Pressure shell of a motor-driven ball valve. Datum: ball centre, x along the pipe, z up, mm.
- Floating ball, 82 across, 50 bore, enters from +x.
- Seat ring 65.8 across, back at x=-35.9, on a 55x3 O-ring.
- Screw-in seat carrier at +x: thread 98x2 from x=44.5; nose 90.8 across with 85x3.5 O-ring at x=35; outer face at x=57, where a pipe connector must bear on it alone.
- Second connector bears at x=-57 on a 54x3.5 O-ring.
- Union nuts, 110x3, from x=±42 outward.
- Stem 24.8 across, entered from inside; 32 collar, top at z=44.2; O-rings 21x2.5 at z=51 and 58.5.
- Actuator plate at z=64: opposite lugs from radius 19.7, 5.8 wide at 45°, 4.8 at 135°; 28 wide claws hook 7.6 below, at y=±25.
- Rail at z=-66, M6 screws at y=±15.
- Chlorinated water, 10 bar, 50 °C; no wetted metal; 25 N m from the actuator.
- 10,000 yearly.

No metal may be wetted, so I mould the shell in CPVC. Threads, seal bores and the stem's seat are then machined, because a mould seam across an O-ring would leak.

- **Wall.** The barrel is 104 mm outside. Round the carrier's O-ring 6.5 mm is left: 1.0 × 48.75 / 6.5 = 7.5 MPa at 10 bar. PVC would miss this at 50 °C: its long-term design stress of 13.8 MPa at 23 °C falls to about 0.4 × 13.8 = 5.5 MPa, which is good for only 10 × 5.5 / 7.5 = 7.3 bar. CPVC costs more but keeps about 0.63 × 13.8 = 8.7 MPa at 50 °C, which is good for 10 × 8.7 / 7.5 = 11.6 bar with this wall.
- **Carrier end.** The rim stops at x=55.5, 1.5 mm short of the carrier's face, so the connector touches only the carrier.
- **Closed end.** Eight pockets core out the thick wall from its dry side, outside the face O-ring. Ribs remain between them.
- **Stem bore.** It starts 26.2 mm wide and narrows to 25 over 2.5 mm, which leads the O-rings in from inside. The step above the collar stops the stem from blowing out.
- **Flange.** It is 7.5 mm thick, with notches 6 and 5 mm wide for the lugs and straight edges for the claws.
- **Stand.** Two 9 mm holes take M6 inserts.

CAD program (FreeCAD, mm):

```python
"""Body, moulded in CPVC: PVC is too weak for 10 bar at 50 °C."""

import math
import FreeCAD as App
import Part
from FreeCAD import Vector

AXIS_Z = 66  # pipe axis above the foot of the stand
DRAFT = 1
BORE_R = 25
BALL_R = 41
SEAT_R, SEAT_FRONT, SEAT_BACK = 33, 27, 36  # the pocket
SEAT_RING = (55, 3)
FACE_RING = (54, 3.5)
SQUEEZED, GROOVE_W = 0.78, 1.33  # depth and width of an O-ring's groove, in cords
BARREL_R, CHAMBER_R, ROOF_Z, FACE_X = 52, 45.2, 43.9, 57
RIM_X = FACE_X - 1.5  # the body ends short of the carrier, so that the connector follows the carrier in
UNION_D = 110
UNION_X = 42
CARRIER_D, CARRIER_PITCH, CARRIER_X = 98, 2, 44.5
SEAL_R = 45.5
SEAL_X = 29
NECK_R, FLANGE_R, FLANGE_Z, FLANGE_T = 17.5, 26, 64, 7.5
NOTCH_R, NOTCHES = 19.5, [(45, 6), (135, 5)]  # angle and width of each pair: unequal, so that the actuator can't go on crosswise
STAND_W, STAND_L, STAND_PITCH, STAND_HOLE = 20, 60, 30, 9
STEM_R = 12.5
FOOT_R, THRUST_Z, LEAD_L, LEAD_ANGLE = 16, 44.3, 2.5, 14  # the stem's collar, its seat, and the lead-in for its O-rings
CLAW_W = 28

ORIGIN, Z = Vector(0, 0, 0), Vector(0, 0, 1)
SEAM = 67.5  # angle at which turned faces close: within a rib of the end cores, and within the claws


def closed_wire(corners):
    """A closed wire; each corner is a single point, or the start, middle and end of an arc."""
    edges = []
    for before, corner in zip(corners[-1:] + corners[:-1], corners):
        edges.append(Part.makeLine(before[-1], corner[0]))
        if len(corner) > 1:
            edges.append(Part.Arc(*corner).toShape())
    return Part.Wire(edges)


def turned(*points):
    """A body of revolution about z, from (r, z) corners; a third number rounds the corner."""
    places = [Vector(p[0], 0, p[1]) for p in points]
    corners = []
    for i, p in enumerate(points):
        if len(p) > 2:
            back = (places[i - 1] - places[i]).normalize()
            ahead = (places[(i + 1) % len(places)] - places[i]).normalize()
            half = back.getAngle(ahead) / 2
            reach = p[2] / math.tan(half)
            middle = (back + ahead).normalize() * (p[2] / math.sin(half) - p[2])
            corners.append((places[i] + back * reach, places[i] + middle, places[i] + ahead * reach))
        else:
            corners.append((places[i],))
    return Part.Face(closed_wire(corners)).revolve(ORIGIN, Z, 360).rotated(ORIGIN, Z, SEAM)


def ring(inner, outer, z0, z1):
    return turned((inner, z0), (outer, z0), (outer, z1), (inner, z1))


def face_groove(size, z, way):
    """The groove of an O-ring in the face at z."""
    middle, half = sum(size) / 2, size[1] * GROOVE_W / 2
    return ring(middle - half, middle + half, z, z + way * size[1] * SQUEEZED)


def rounded(length, width, r, z0, z1, draft):
    """A block with rounded corners, of full size at z0 and narrower by the draft at z1."""
    x, y = length / 2 - r, width / 2 - r
    # the centres of the corners: only two for a slot
    centres = [Vector(*c, 0) for c in dict.fromkeys([(x, y), (-x, y), (-x, -y), (x, -y)])]
    sections = []
    for z, radius in ((z0, r), (z1, r - abs(z1 - z0) * math.tan(math.radians(draft)))):
        corners = []
        for i, centre in enumerate(centres):
            come = (centre - centres[i - 1]).normalize()
            go = (centres[(i + 1) % len(centres)] - centre).normalize()
            ways = (come.cross(Z), (come - go).normalize(), go.cross(Z))
            corners.append([centre + Z * z + way * radius for way in ways])
        sections.append(closed_wire(corners))
    return Part.makeLoft(sections, True, True)


ALONG_X, AGAINST_X = (ORIGIN, Vector(0, 1, 0), 90), (ORIGIN, Vector(0, 1, 0), -90)
CARRIER_MINOR_R = CARRIER_D / 2 - 0.55 * CARRIER_PITCH
SEAL_BORE = [(CHAMBER_R + 0.1, SEAL_X - 1), (SEAL_R, SEAL_X), (SEAL_R, CARRIER_X - 6.5), (SEAL_R + 0.9, CARRIER_X - 4), (CARRIER_MINOR_R, CARRIER_X - 2), (CARRIER_MINOR_R, CARRIER_X)]
LEAD_R = STEM_R + LEAD_L * math.tan(math.radians(LEAD_ANGLE))


def union_outside(end):
    return [(UNION_D / 2 - 2, end), (UNION_D / 2, end - 2), (UNION_D / 2, UNION_X), (BARREL_R, UNION_X - 3.5)]


def body_bore():
    """The waterway, the seat's pocket and the ball's chamber, along z."""
    return turned((0, -FACE_X), (BORE_R + 0.4, -FACE_X), (BORE_R, -SEAT_BACK - 3), (BORE_R, -SEAT_BACK), (SEAT_R, -SEAT_BACK), (SEAT_R + 0.1, -SEAT_FRONT),
                  (CHAMBER_R - 0.5, -SEAT_FRONT, 3), *SEAL_BORE, (CARRIER_D / 2, CARRIER_X), (CARRIER_D / 2, FACE_X), (0, FACE_X))


def end_cores(outer, inset):
    """Eight pockets that core out the dry side of a seat's wall, along z; round the seat they are `inset` narrower."""
    floor = SEAT_FRONT + 5
    cores = turned((SEAT_R - 0.5, FACE_X), (SEAT_R - 0.25, SEAT_BACK + 5.5), (SEAT_R + 4, SEAT_BACK + 2), (SEAT_R + 4.1, floor), (outer - inset - 0.1, floor), (outer - inset, SEAT_BACK + 3), (outer - 0.2, SEAT_BACK + 6), (outer, FACE_X))
    rib = rounded(BARREL_R - BORE_R + 2.2, 2.2, 2.2 / 2, FACE_X, SEAT_FRONT, -0.6)
    rib = rib.translated(Vector((BORE_R + BARREL_R) / 2, 0, 0))
    return cores.cut([rib.rotated(ORIGIN, Z, 22.5 + 45 * i) for i in range(8)])


def stand():
    height, draft = AXIS_Z / 2, 0.7
    foot, top = -AXIS_Z, -AXIS_Z + height
    body = rounded(STAND_W, STAND_L, STAND_W / 2, foot, top, -draft)
    # holes for the fitter's M6 inserts, and pockets
    hole_top_r = STAND_HOLE / 2 - height * math.tan(math.radians(draft))
    for side in (-1, 1):
        hole = Part.makeCone(STAND_HOLE / 2, hole_top_r, height, Vector(0, side * STAND_PITCH / 2, foot))
        pocket = rounded(11, 5.5, 2.5, foot, top, draft).translated(Vector(0, side * (STAND_L - 11.5) / 2, 0))
        body = body.cut(hole).cut(pocket)
    return body.cut(rounded(14.5, 16.5, 1.5, foot, top, draft))


def body_blank():
    """All but the stem's bore."""
    under = FLANGE_Z - FLANGE_T
    body = turned((0, RIM_X), *union_outside(RIM_X), *[(r, -x) for r, x in union_outside(FACE_X)[::-1]], (0, -FACE_X)).rotated(*ALONG_X)
    body = body.fuse(turned((0, 0), (NECK_R, 0), (NECK_R, under - 0.2, 1.5), (FLANGE_R, under), (FLANGE_R - 0.1, FLANGE_Z - 1), (FLANGE_R - 1, FLANGE_Z), (0, FLANGE_Z)))
    claws = rounded(CLAW_W + 1, 2 * FLANGE_R, 1, under, FLANGE_Z, DRAFT)  # straight edges for the claws
    body = body.fuse(claws).fuse(stand()).cut(body_bore().rotated(*ALONG_X))
    # flat roof for the stem's foot, which also makes up for the stem's bore
    side = [(-SEAT_FRONT - 1, ROOF_Z), (SEAT_FRONT - 3, ROOF_Z), (SEAT_FRONT + 2, CHAMBER_R + 1), (-SEAT_FRONT - 1, CHAMBER_R + 1)]
    roof = Part.Face(Part.makePolygon([Vector(x, -FOOT_R - 3, z) for x, z in side + side[:1]]))
    body = body.fuse(roof.extrude(Vector(0, 2 * (FOOT_R + 3), 0)))
    for cut in (face_groove(SEAT_RING, SEAT_BACK, 1), face_groove(FACE_RING, FACE_X, -1), end_cores(47.8, 0.5)):
        body = body.cut(cut.rotated(*AGAINST_X))
    for angle, width in NOTCHES:
        notch = rounded(12, width, width / 2, FLANGE_Z, FLANGE_Z - FLANGE_T - 1, DRAFT)
        notch = notch.translated(Vector(NOTCH_R + 12 / 2, 0, 0))
        for turn in (angle, angle + 180):
            body = body.cut(notch.rotated(ORIGIN, Z, turn))
    return body


result = body_blank().cut(
    turned((0, BALL_R), (FOOT_R + 0.3, BALL_R), (FOOT_R + 0.3, THRUST_Z), (LEAD_R, THRUST_Z), (STEM_R, THRUST_Z + LEAD_L), (STEM_R, FLANGE_Z), (0, FLANGE_Z))
).removeSplitter()
Part.show(result)
```
